We need an intermediate gear that turns on a fixed 2 mm steel pin between two acetal gears in a greased toy gearbox. Heights are from the underside. Its driver has 17 teeth, shift +0.3, at heights 4.5 to 6.7. The gear that it drives has 31 teeth, shift -0.3, at 7.3 to 10. Each stands 14.7 mm away, on opposite sides, and both are module 0.6, 20°.

Fixed faces round the pin lie at 2.6 and 10.3. The side walls are 10.37 mm from the pin's axis, and a wheel of the previous stage passes beneath, up to height 3.9 and as near as 4.68 mm to the axis. At stall it carries 66 mN m, and it runs free at 3,100 rpm in both directions. The quantity is 50,000 a year.

Both mates are acetal, and acetal wears badly on itself, so this gear is moulded in PA6. The centre distances give a wheel of 32 teeth and a pinion of 18. At stall the pinion's teeth carry 0.066 / 0.0054 = 12 N, about 24 MPa at the root before the profile shift helps. The wheel's negative shift holds its tip radius to 10.02 mm, inside the walls.

A long hub, 2.7 to 10.2, keeps the wheel from wobbling. With a 2.1 mm bore on the 2 mm pin, the rim can rock about 0.1 / 7.5 x 10 = 0.13 mm, against 0.6 mm to the wheel beneath. The gear is cored from below round this hub, which leaves about 1.7 mm under the pinion's roots.

Gate marks on the web's underside would lie 5.4 - 3.9 = 1.5 mm above the wheel beneath, so they could pass too. The three pin gates sit on the pinion's end face, in wells 0.35 mm deep, where their stubs touch nothing.

The model, in CadQuery:

```python
"""Second cluster gear."""

import math
import cadquery as cq


class Mesh:
    def __init__(self, module, driver, wheel, shift, z0, z1):
        self.module, self.driver, self.wheel = module, driver, wheel
        self.shift, self.z0, self.z1 = shift, z0, z1


DRAFT = 1
MESH_2 = Mesh(0.6, 17, 32, 0.3, 4.5, 6.7)
MESH_3 = Mesh(0.6, 18, 31, 0.3, 7.3, 10)
PRESSURE_ANGLE = 20
BACKLASH = 0.07  # taken off each tooth
BORE_CHAMFER = 0.2
GEAR_WEB, GEAR_RIM = 1.3, 1.3
CLUSTER_BORE, CLUSTER_HUB_R, CLUSTER_CORE_R = 2.1, 1.9, 3.2  # the wheel's rim can rock about 0.13
CLUSTER_HUB_Z = 2.7
SECOND_HUB_TOP = 10.2
GATES, GATE_WELL_R, GATE_WELL_D, GATE_WELL_H = 3, 3.2, 1.5, 0.35  # the gates' marks lie sunk, clear of all that runs


def lean(length, angle=DRAFT):
    """What a drafted face gives way over that length."""
    return length * math.tan(math.radians(angle))


def root_radius(module, teeth, shift):
    return module * (teeth / 2 + shift - 1.25)


def tip_radius(module, teeth, shift):
    return module * (teeth / 2 + shift + 1)


def driver_of(mesh):
    return mesh.module, mesh.driver, mesh.shift


def wheel_of(mesh):
    return mesh.module, mesh.wheel, -mesh.shift


def gear_outline(z, module, teeth, shift):
    """Involute teeth of standard depth; one tooth points along x."""
    pitch_r, root_r, tip_r = module * teeth / 2, root_radius(module, teeth, shift), tip_radius(module, teeth, shift)
    base_r = pitch_r * math.cos(math.radians(PRESSURE_ANGLE))
    thickness = module * (math.pi / 2 + 2 * lean(shift, PRESSURE_ANGLE)) - BACKLASH

    def involute(r):
        angle = math.acos(min(base_r / r, 1))
        return math.tan(angle) - angle

    def point(r, tooth, side):
        half = thickness / (2 * pitch_r) + involute(pitch_r) - involute(r)
        angle = 2 * math.pi * tooth / teeth + side * half
        return r * math.cos(angle), r * math.sin(angle)

    knee_r = root_r + module / 4  # the root is rounded below the mate's tip
    foot_r = base_r if base_r > knee_r + 0.1 else knee_r
    middle_r = (foot_r + tip_r) / 2
    outline = cq.Workplane("XY", origin=(0, 0, z)).moveTo(*point(knee_r, 0, -1))
    for tooth in range(teeth):
        if foot_r > knee_r:
            outline = outline.lineTo(*point(foot_r, tooth, -1))
        outline = (
            outline.threePointArc(point(middle_r, tooth, -1), point(tip_r, tooth, -1))
            .threePointArc(point(tip_r, tooth, 0), point(tip_r, tooth, 1))
            .threePointArc(point(middle_r, tooth, 1), point(foot_r, tooth, 1))
        )
        if foot_r > knee_r:
            outline = outline.lineTo(*point(knee_r, tooth, 1))
        outline = outline.threePointArc(point(root_r, tooth + 0.5, 0), point(knee_r, tooth + 1, -1))
    return outline.close()


def cluster_gear(wheel_mesh, pinion_mesh, hub_top):
    """A wheel with the next mesh's pinion on top of it, cored from below round a long hub."""
    wheel, z0, z1 = wheel_of(wheel_mesh), wheel_mesh.z0, wheel_mesh.z1
    top, web_z = pinion_mesh.z1, z1 - GEAR_WEB
    core_z = top - GEAR_WEB
    rim_r = root_radius(*wheel) - GEAR_RIM
    core = (
        cq.Workplane("XZ")
        .polyline([
            (0, z0),
            (rim_r, z0),
            (rim_r, web_z),
            (CLUSTER_CORE_R, web_z),
            (CLUSTER_CORE_R - lean(core_z - web_z), core_z),
            (0, core_z),
        ])
        .close()
        .revolve(360, (0, 0), (0, 1))
    )
    hub = (
        cq.Workplane("XZ")
        .polyline([
            (0, CLUSTER_HUB_Z),
            (CLUSTER_HUB_R, CLUSTER_HUB_Z),
            (CLUSTER_HUB_R + lean(core_z - CLUSTER_HUB_Z), core_z),
            (CLUSTER_HUB_R, core_z),
            (CLUSTER_HUB_R, hub_top),
            (0, hub_top),
        ])
        .close()
        .revolve(360, (0, 0), (0, 1))
    )
    return (
        gear_outline(z0, *wheel)
        .extrude(z1 - z0)
        .union(gear_outline(z1, *driver_of(pinion_mesh)).extrude(top - z1))
        .cut(core)
        .union(hub)
        .faces(">Z")
        .workplane(origin=(0, 0, hub_top))
        .hole(CLUSTER_BORE)
        .faces(">Z")
        .edges(cq.selectors.RadiusNthSelector(0))
        .chamfer(BORE_CHAMFER)
    )


def make_second_cluster_gear():
    """Gated in wells in the pinion's end face."""
    well = cq.Solid.makeCone(
        GATE_WELL_D / 2 - GATE_WELL_H / 2, GATE_WELL_D / 2, GATE_WELL_H, pnt=cq.Vector(0, 0, -GATE_WELL_H)
    )
    wells = (
        cq.Workplane("XY", origin=(0, 0, MESH_3.z1))
        .polarArray(GATE_WELL_R, 0, 360, GATES)
        .eachpoint(lambda loc: well.moved(loc), True)
    )
    gear = cluster_gear(MESH_2, MESH_3, SECOND_HUB_TOP)
    for gate_well in wells.vals():
        gear = gear.cut(cq.Workplane(obj=gate_well))
    return gear


result = make_second_cluster_gear()
```
